Design the hand lever of the toggle latch that locks a drone's folding arm open. It turns on a 6 mm bolt between two fixed cheeks 64 mm apart. At 110 mm from that pivot it holds a 16 mm cross shaft, 40 mm long, on which a link pushes outward with 3 kN. The link is up to 16 mm wide and lies inside the lever when shut. Its far end sits on a 6 mm pin 44 mm from the pivot, 2° off the line to the shaft on the side away from the arm, and that pin is driven in sideways with the lever shut. Two ears on the arm carry the pin and stand inside the lever too, 28 mm across. A rubber pad, 12 mm across and 3 mm thick, is glued inside the lever's back 56 mm from the pivot and stops the lever on the link. A sprung catch stands 159 mm from the pivot and reaches 3 mm back over the lever's tip, 9.7 mm outside the line through the pivot and the link's pin. A gloved hand opens it with about 90 N. Make 120,000 a year, for outdoor use with fertiliser about.

The link has to disappear inside the lever, so the lever is a channel, open toward the arm. That shape leaves a die in one pull, and at this number I cast it in A380 and powder coat it.

At the pivot it's about 62 mm wide and nearly fills the gap between the cheeks, so the bolt is loaded close to its supports. It narrows to 40 mm, the length of the cross shaft. The back is 3 mm thick and the sides about 3.6 mm at the holes. The 3 kN then presses on the pivot holes with 3000 / (2 × 3.6 × 6) = 69 MPa, and on the shaft's holes with 26 MPa. Both sets are drilled and reamed after casting.

A 7 mm hole through both sides lets the link's pin be driven in. The tip runs out into a flat tongue, 26 × 3 mm, that ends 158 mm from the pivot, under the catch.

CAD program (CadQuery, mm):

```python
"""Latch handle. A channel about its pivot, open toward the arm."""

import math
import cadquery as cq

HANDLE_X = 44
LINK_X = 88
HANDLE_REACH = 110
PAST_CENTRE = 2
HANDLE_BACK, HANDLE_END, HANDLE_WIDE, HANDLE_SLIM = 14.8, 130, 31.5, 20
TONGUE_END, TONGUE_W, TONGUE_T = 158, 26, 3  # the handle's tip, with a ribbed rubber sleeve
KNEE_D, KNEE_PLAY = 16, 0.1  # the cross shaft, and its play in the handle


def polar(r, angle):
    return r * math.cos(math.radians(angle)), r * math.sin(math.radians(angle))


def plan(wall, past):
    """The handle's outline seen from its back, symmetric about the x axis."""
    half = [(-8 - past, HANDLE_WIDE - wall), (24, HANDLE_WIDE - wall),
            (66, HANDLE_SLIM - wall), (HANDLE_END + past, HANDLE_SLIM - wall)]
    points = [(x, -y) for x, y in half] + half[::-1]
    return cq.Sketch().polygon(points + points[:1]).vertices("not(<X or >X)").fillet(30)


def handle_holes():
    """Pivot, knee, and the hole through which the link's pin is driven."""
    return (
        cq.Workplane("XY")
        .circle(6.1 / 2).extrude(HANDLE_WIDE + 1, both=True)
        .moveTo(HANDLE_REACH, 0).circle((KNEE_D + KNEE_PLAY) / 2).extrude(HANDLE_WIDE + 1, both=True)
        .moveTo(*polar(LINK_X - HANDLE_X, PAST_CENTRE)).circle(7 / 2).extrude(HANDLE_WIDE + 1, both=True)
    )


def tongue():
    """The handle's flat tip."""
    return (
        cq.Workplane("XZ", origin=(0, HANDLE_BACK, 0))
        .center((TONGUE_END + HANDLE_END) / 2 - 2, 0)
        .rect(TONGUE_END - HANDLE_END + 4, TONGUE_W)
        .extrude(TONGUE_T, taper=2)
    )


floor = HANDLE_BACK - TONGUE_T

channel = (
    cq.Workplane(cq.Plane(origin=(0, -13, 0), xDir=(1, 0, 0), normal=(0, 1, 0)))
    .placeSketch(plan(3.5, 5))
    .extrude(floor + 13, taper=2)
)
side_cut = (
    cq.Workplane("XY", origin=(0, 0, -40))
    .polyline([(-9, -14), (-9, -9), (HANDLE_REACH - 24, -9), (HANDLE_REACH - 10, -12.9), (HANDLE_REACH + 9, -12.9),
               (HANDLE_END + 1, HANDLE_BACK - 7), (HANDLE_END + 1, -14)])
    .close()
    .extrude(80)
)

# the inside corners: along the channel's floor, and where the side walls deepen toward the knee
inside_corners = (
    cq.selectors.BoxSelector((0, floor - 0.1, -40), (120, floor + 0.1, 40))
    + cq.selectors.BoxSelector((HANDLE_REACH - 25, -9.1, -40), (HANDLE_REACH - 23, -8.9, 40))
)

handle = (
    cq.Workplane("XZ", origin=(0, HANDLE_BACK, 0))
    .placeSketch(plan(0, 0))
    .extrude(HANDLE_BACK + 13, taper=1.2)
    .cut(channel)
    .cut(side_cut)
    .edges(inside_corners)
    .fillet(0.8)
    .union(tongue())
    .cut(handle_holes())
)

result = handle
```
